Beside the cord entry, a plate closes the power strip's channel over the earth terminal and the incoming cores. It also shows the maker's name, on a raised field of at least 75 × 38. We make 20,000 strips a year, one plate each.

Datum: the end of the cord cap's tongue, x = 0, and the channel's front face. The next plate begins at x = 91; saw scatter can take 0.4 of that. The channel's lips are 46.5 apart and 1.5 thick. Behind them, grooves run to 4.1 deep between walls 59 apart. The plate slides in from the cord end before the cap goes on.

Both neighbours are 1.8 thick at the seam and leave the next 2 mm of depth free for 5 mm past it. No seam may open onto the inside. Plastic to UL 94 V-0, mould in two halves.

Nothing loads this plate, so appearance and a cheap mould decide: PC-ABS V0, in two halves.

The plate is 90.4 long, which leaves 0.6 in the 91 mm space: the saw scatter plus a small seam. Since either seam may take up that play, both ends carry a lip that reaches 5 mm past the plate, behind the neighbour. An open seam then shows plastic.

The face is 45.5 wide and 1.8 thick, with 0.5 clear at each lip of the channel. Rails 55 wide and 2 thick run in the grooves with 0.3 above and below. The lips' leading edges have 0.7 chamfers, so that they find their way under the neighbours. Behind the face the middle is left hollow, which keeps the wall thin.

The name field is 82 × 42, raised 0.4. At the end away from the cord, a step 1.5 wide and 0.9 deep forms an open groove along the seam.

The part in FreeCAD (millimetres):

```python
"""Name plate. The origin is the middle of its length, at x = 45.5 from the cord cap's tongue, on the channel's front face; +x leads away from the cord."""

import math

import FreeCAD as App
import Part
from FreeCAD import Vector

LENGTH = 902
MOUTH = 46.5  # between the lips
TRIPLES, SINGLES = 6, 4
LONG_BLANK_L, SHORT_BLANK_L = 28, 20
CAP_L = 12
NAME_FIELD, NAME_GROOVE = (82, 42), 1.5
BEZEL_H, SEAM = 0.4, 0.3
PLAY = 0.2
SIDE_PLAY = 0.5
PLATE_T, RAIL_W, RAIL_T, RAMP = 1.8, 55, 2, 0.7
LAP = 5  # each moulding reaches under the next, further than all seams together can open
SKIN = 1.5
DRAFT = 0.6
PLATE_W, RAIL_Z = MOUTH - 2 * SIDE_PLAY, -PLATE_T - RAIL_T
C13 = dict(pitch=24, length=37)
C19 = dict(pitch=42, length=42)


def module_length(kind, count):
    return kind["length"] + (count - 1) * kind["pitch"]


ROW = [(C13, 3)] * TRIPLES + [(C13, 2)] + [(C19, 1)] * SINGLES
ROW_L = [module_length(kind, count) for kind, count in ROW]
ROW_X = LENGTH - CAP_L - sum(ROW_L)
NAME_L = ROW_X - SHORT_BLANK_L - LONG_BLANK_L - CAP_L  # takes up the rest of the row


def block(length, width, height, x, z):
    """A box centred on x and y = 0, standing on z."""
    return Part.makeBox(length, width, height, Vector(x - length / 2, -width / 2, z))


def rounded_block(length, width, height, x, z, radius):
    """A block with rounded upright edges."""
    solid = block(length, width, height, x, z)
    upright = [e for e in solid.Edges if e.BoundBox.ZLength > height / 2]
    return solid.makeFillet(radius, upright)


def tray(room):
    """A face plate, flush with the lips. Its rails run in the housing's grooves, and lead with a lip that laps under the next plate."""
    length = room - PLAY
    x, y = length / 2, PLATE_W / 2
    inset = PLATE_T * math.tan(math.radians(DRAFT))
    # the wedge narrows along y, so it is turned up to narrow along z
    plate = Part.makeWedge(
        -x, 0, -y, -y + inset, -x + inset,
        x, PLATE_T, y, y - inset, x - inset,
    )
    plate = plate.rotated(Vector(0, 0, 0), Vector(1, 0, 0), 90)
    plate = plate.translated(Vector(0, 0, -PLATE_T))
    rim = [e for e in plate.Edges if e.CenterOfMass.z > -0.01]
    plate = plate.makeChamfer(SEAM, rim)

    opening = rounded_block(length - 2 * SKIN, PLATE_W - 2 * SKIN, RAIL_T, 0, RAIL_Z, 1)

    rails = block(length, RAIL_W, RAIL_T, LAP, RAIL_Z)
    lead = [
        e for e in rails.Edges
        if e.CenterOfMass.x > LAP + x - 0.01 and e.CenterOfMass.z > -PLATE_T - 0.01
    ]
    rails = rails.makeChamfer(RAMP, lead).cut(opening)
    return plate.fuse(rails).removeSplitter()


room = NAME_L - 2 * PLAY  # with play for the housing's sawn length
end = (room - PLAY) / 2
bezel = rounded_block(*NAME_FIELD, BEZEL_H, end - NAME_GROOVE - SEAM - NAME_FIELD[0] / 2, 0, 1)
# the open seam toward the blanks
seam = block(2 * NAME_GROOVE, PLATE_W, PLATE_T, end, -PLATE_T / 2)

name = tray(room)
name = name.fuse(name.mirror(Vector(0, 0, 0), Vector(1, 0, 0))).removeSplitter()  # it laps under the cord cap too
name = name.fuse(bezel).cut(seam).removeSplitter()

result = name
Part.show(result)
```
